A strip that caps the upper edge of a window pane on a machine's front door.

Datum: the door's front face and the pane's top edge.

- The pane is 258 mm wide and stands 2 mm proud of the door. The strip covers its whole top edge.
- The door's face is flat for 300 mm across and for 29 mm above the pane.
- The door swings outward and up by 72°, about a level axis 16 mm behind its face and 15 mm above the pane's edge.
- A cover with a grip bar hangs over the door. Shut, its lower edge is 34 mm above the pane's edge and reaches from 10 mm in front of the door's face to 4 mm behind it. The strip must pass under it without touching.
- No load but wiping and the odd knock.
- 600 a year, for indoor use.

The strip has one section from end to end, so I extrude it in ABS and saw it to 258 mm, the pane's width. The die is simple, and no other tool is needed.

The section is 12 mm high and 6 mm deep. Its flat back takes bonding tape, at most 0.2 mm thick: foam tape of 1 mm would use up nearly all the room under the cover. Its underside covers the pane's 2 mm edge and stands 4 mm beyond it as a ledge.

The door's swing decides the top. The hinge axis is close, so the strip turns up toward the cover's lower edge. With the door open, the cover's inner edge is only 5.8 mm off the door's face: a square front, 6 mm deep, would hit it. I slope the front back from 6 mm deep to 2 mm over its upper 7 mm. At 72° the nearest point is then about 1.0 mm below the cover, with the tape counted. The front corners are rounded to 1 mm for the hand that wipes them.

The model, in build123d:

```python
"""Narrow door trim. The door's front face is y = 0, and its front looks toward -Y. z is counted from the floor: the pane's top edge lies at 1143."""

from build123d import *

UP = (0, 0, 1)
BACK = (0, 1, 0)
RIGHT = (1, 0, 0)
NARROW = 325
MODULE_GAP = 5
PANE_Z = (1009, 1143)
PANE_INSET = 31
TRIM_H = 12


def skin_half(size):
    return (size - MODULE_GAP) / 2


def both(half, middle=0):
    return middle - half, middle + half


def outline(*corners):
    """A closed sketch through (u, v) or (u, v, corner radius)."""
    with BuildSketch(mode=Mode.PRIVATE) as sketch:
        Polygon(*[c[:2] for c in corners], align=None)
        for u, v, radius in (c for c in corners if len(c) > 2 and c[2]):
            fillet(sketch.vertices().sort_by_distance((u, v, 0))[0], radius)
    return sketch.sketch


def prism(axis, span, *sketches, mode=Mode.ADD):
    """Extrudes sketches over a span of an axis. Their (u, v) are (y, z) for X, (x, z) for Y and (x, y) for Z."""
    plane, way = {"X": (Plane.YZ, RIGHT), "Y": (Plane.XZ, BACK), "Z": (Plane.XY, UP)}[axis]
    start = Pos(Vector(way) * min(span)) * plane.location
    extrude([start * face for sketch in sketches for face in sketch.faces()], abs(span[1] - span[0]), dir=way, mode=mode)


def door_trim_section():
    z = PANE_Z[1]
    return outline((0, z), (0, z + TRIM_H), (-2, z + TRIM_H), (-6, z + 5, 1), (-6, z, 1))


size = NARROW

with BuildPart() as part:
    prism("X", both(skin_half(size) - PANE_INSET), door_trim_section())

result = part.part
```
